- Rear pivot of a gas-loaded cylinder that pulls on a robot's shoulder.
- Datum: centre of the pivot bearing.
- Bearing: sealed roller bearing, 40 x 68 x 38 mm, greased through a groove in its outer ring. It goes in from the outer side.
- Pin: its 58 mm collar reaches in from the robot's side. Its flange stands 47 mm from the datum plane and limits the width there. The bearing can float 1 mm each way along the pin.
- Cylinder barrel: 75 mm outside, thread of pitch 2, square to the pin. It enters 15 mm, up to 41 mm from the pin axis, and is locked by a nut 88 mm across.
- The barrel's dry end must breathe.
- Pull: 36 kN at rest, 65 kN when the burst disc opens. Swings through about 29°.
- 1,500 a year.

Bore and outside are round, so the eye is turned from hollow S355 bar, 140 mm across and 90 mm wide. That stays at least 1 mm clear of the pin's flange, 2 mm less the bearing's float, and leaves 7.5 mm of steel beside the 75 mm thread.

The barrel joins on a flat milled 56 mm from the pin axis. Thread and run-out go 19 mm deep, which leaves 3 mm of steel over the bearing bore. A flat any nearer would soon break through. The thread needs no weld, so the bearing seat stays true.

Strength is not the limit: 65 kN on the two sides of the bore, 2 x 36 x 90 mm, is 10 MPa.

The 68 mm seat is bored from the outer side and ends at a 62 mm shoulder, which stops the bearing on the middle plane and still lets the pin's collar in. An M6 grease hole runs to the bearing's groove, and an M5 breather hole opens into the thread's run-out.

The part in OpenSCAD (millimetres):

```openscad
// Tail eye. The pin lies along z, with the robot on the +z side; the barrel leaves along +x, and -y is the upper side.

$fn = 192;
eps = 0.01;

PRESS = 0.02;
PITCH_M5 = 0.8;
PITCH_M6 = 1;
BARREL_D = 75;
BARREL_PITCH = 2;
BARREL_IN = 15;
TAIL_EYE_D = 140;
TAIL_EYE_W = 90;
TAIL_FLAT = 56;
EYE_SEAT = 68;
EYE_BEARING_W = 38;
EYE_SHOULDER = 62;
EYE_EDGE = 2;
BORE_EDGE = 0.5;

// Tapped hole down from z = 0, with its core drilled deeper; inner is the depth of a core with a pointed end.
module tap(size, depth, pitch, inner = 0) {
    core_r = (size - pitch) / 2;
    core_depth = max(inner, depth + 2 * pitch);
    tip = inner > 0 ? 0.36 * core_r : 0;
    rotate_extrude()
        polygon([
            [0, eps], [size / 2, eps], [size / 2, -depth],
            [core_r, -depth], [core_r, -core_depth], [0, -core_depth - tip]
        ]);
}

// Places a tool on the rim of an eye, facing outward.
module eye_rim(r, angle) {
    rotate([0, 0, angle])
        translate([r, 0, 0])
            rotate([0, 90, 0])
                children();
}

// Tapped M6 for a nipple on the upper side of an eye, and drilled through to the groove in the bearing's outer ring.
module grease_port(r) {
    eye_rim(r, -120)
        tap(6, 8, PITCH_M6, r - EYE_SEAT / 2 + 1);
}

module tail_eye() {
    r = TAIL_EYE_D / 2;
    h = TAIL_EYE_W / 2;
    seat_r = (EYE_SEAT - PRESS) / 2;
    shoulder_r = EYE_SHOULDER / 2;
    shoulder_z = EYE_BEARING_W / 2;
    rotate_extrude()
        polygon([
            // outside
            [r - EYE_EDGE, -h], [r, -h + EYE_EDGE],
            [r, h - EYE_EDGE], [r - EYE_EDGE, h],
            // bore, from the shoulder down to the bearing seat
            [shoulder_r + BORE_EDGE, h], [shoulder_r, h - BORE_EDGE],
            [shoulder_r, shoulder_z + BORE_EDGE], [shoulder_r + BORE_EDGE, shoulder_z],
            [seat_r, shoulder_z],
            [seat_r, -h + BORE_EDGE], [seat_r + BORE_EDGE, -h]
        ]);
}

difference() {
    tail_eye();

    // nut face
    translate([TAIL_FLAT, -96 / 2, -(TAIL_EYE_W + 24) / 2])
        cube([TAIL_EYE_D / 2 - TAIL_FLAT + 1, 96, TAIL_EYE_W + 24]);

    // barrel thread
    translate([TAIL_FLAT, 0, 0])
        rotate([0, 90, 0])
            tap(BARREL_D, BARREL_IN, BARREL_PITCH);

    // breather thread
    eye_rim(TAIL_EYE_D / 2, 43)
        tap(5, 7, PITCH_M5, 22);

    // nipple thread
    grease_port(TAIL_EYE_D / 2);
}
```
